- Shaft of a frameless electric motor: 23 Nm rated, 33 Nm peak, 4,700 rpm, reversing.
- Positions along the axis, from the motor's mounting face, plus toward the gearbox:
  - encoder hub, bore 10, bonded: −81 to −63
  - brake hub, bore 18, 6 × 6 × 18 key: −38 to −18; brake torque 22 Nm
  - ball bearing 6204 (bore 20): −9 to 5
  - rotor, bore 36, mass 2.1 kg: 17 to 67
  - ball bearing 6205 (bore 25): 80 to 95
  - sun gear, bore 20, same key: 98 to 126, shaft to reach at least 122
- The rotor goes on from the encoder end and must sit at its place without adjustment.
- Housing up to 85 °C. Ten a year.

Six things sit on one axis, and the rotor must run true in a narrow air gap. So all seats belong to one shaft, turned from both ends and ground between centres.

The diameters rise from the encoder end: 10, 18, 20, 27, 36. Each part slides over the smaller seats before its own. A 42 collar at 67 stops the rotor. Behind it the shaft is 32, which gives the 6205 its shoulder at 80; the 27 step does so for the 6204.

The rotor seat is 0.05 oversize, so a press fit carries the torque without a key that would unbalance it. Bearing seats are 0.012 over.

The weakest sections are at the key seats, 3.5 deep. At the gear: 16 × 33,000 / (π × 16.5³) = 37 MPa; at the brake the same. The key presses 3,300 N on 12 × 2.5 mm, 110 MPa, which reverses with every change of direction. 42CrMo4 has ample reserve for that.

With plain ends the shaft couldn't be held for grinding, so each has a 60° centre hole, 4.25 wide at the encoder end and 6.7 at the gear end. Nor can a wheel grind into a sharp corner: it leaves a radius, and one of 0.5 would hold the rotor 0.5 off its collar. So the seats of rotor and bearings have a relief where they meet their shoulders, at 5, 67 and 80: 2 wide and 0.3 deep, with a corner radius of 0.2, which stays below the seat. The reliefs leave a diameter of at least 19.4, so the key seats remain the weakest sections.

The model, in CadQuery:

```python
"""Rotor shaft."""

import cadquery as cq

lead_in = 0.5
motor_l = 100
motor_wall = 20
stator_l = 50
stator_at = 17
rotor_bore = 36
front_bearing, rear_bearing = (25, 52, 15), (20, 47, 14)  # 6205 and 6204
shield_t = 14
shield_spigot = 5
brake_l = 48
brake_shaft_d = 18
brake_key_at = -28
encoder_l = 24
encoder_shaft_d = 10
sun_shaft_d, sun_shaft_l, sun_key_at = 20, 24, 112
motor_key = (6, 6, 18)
key_seat = 3.5  # depth in the shaft
press = 0.012
rotor_shrink = 0.05
relief_w, relief_t, relief_r = 2, 0.3, 0.2  # grinding reliefs; the corner radius is less than the depth, so that it clears the rotor's edge
tail_centre, sun_centre = (2, 4.25, 4.5), (3.15, 6.7, 7)  # centre holes DIN 332 A: pilot, width, depth


def turned(profile):
    """Revolve a closed XZ profile about the shaft's axis."""
    return profile.close().revolve(360, (0, 0, 0), (0, 1, 0))


def key_pocket(key, shaft_d, z):
    """The seat of a parallel key, on the shaft's +x side."""
    w, _, length = key
    return (
        cq.Workplane("YZ", origin=(shaft_d / 2 - key_seat, 0, z))
        .slot2D(length, w, 90)
        .extrude(w)
    )


def centre_hole(size, z, way):
    """A centre of 60 degrees in the end face at z; way (1 or -1) leads into the metal."""
    pilot, width, depth = size
    cone, point = (width - pilot) / 2 * 3 ** 0.5, pilot / 2 / 3 ** 0.5
    return turned(
        cq.Workplane("XZ").polyline([
            (0, z),
            (width / 2, z),
            (pilot / 2, z + way * cone),
            (pilot / 2, z + way * (depth - point)),
            (0, z + way * depth),
        ])
    )


def relief(r, z, way):
    """A grinding relief in a seat of radius r, whose shoulder lies at z; way (1 or -1) leads from the shoulder along the seat."""
    floor, top, end = r - relief_t, r + relief_t, z + way * relief_w
    return turned(
        cq.Workplane("XZ")
        .moveTo(top, z)
        .lineTo(floor + relief_r, z)
        .tangentArcPoint((-relief_r, way * relief_r))
        .lineTo(floor, end)
        .lineTo(top, end)
    )


wall_at = motor_l - motor_wall
brake_end = -shield_t - brake_l

rear, front, core = (rear_bearing[0] + press) / 2, (front_bearing[0] + press) / 2, (rotor_bore + rotor_shrink) / 2
tail, brake, sun = encoder_shaft_d / 2 - 0.01, brake_shaft_d / 2 - 0.01, sun_shaft_d / 2 - 0.01
step, core_end, start = shield_spigot - rear_bearing[2], stator_at + stator_l, brake_end - encoder_l + 4
front_end, end = wall_at + front_bearing[2], motor_l + sun_shaft_l

shaft = turned(
    cq.Workplane("XZ").polyline([
        (0, start),
        (tail - lead_in, start),
        (tail, start + lead_in),
        (tail, brake_end + 6),
        (brake - lead_in, brake_end + 6),
        (brake, brake_end + 6 + lead_in),
        (brake, step),
        (rear - lead_in, step),
        (rear, step + lead_in),
        (rear, shield_spigot),
        (13.5, shield_spigot),
        (13.5, stator_at),
        (core - 1, stator_at),
        (core, stator_at + 1),
        (core, core_end),
        (21, core_end),
        (21, core_end + 5),
        (16, core_end + 5),
        (16, wall_at),
        (front, wall_at),
        (front, front_end - lead_in),
        (front - lead_in, front_end),
        (sun, front_end),
        (sun, end - 1),
        (sun - 1, end),
        (0, end),
    ])
)

shaft = shaft.cut(centre_hole(tail_centre, start, 1)).cut(centre_hole(sun_centre, end, -1))
for r, z, way in ((rear, shield_spigot, -1), (core, core_end, -1), (front, wall_at, 1)):
    shaft = shaft.cut(relief(r, z, way))

result = (
    shaft
    .cut(key_pocket(motor_key, brake_shaft_d, brake_key_at))
    .cut(key_pocket(motor_key, sun_shaft_d, sun_key_at))
)
```
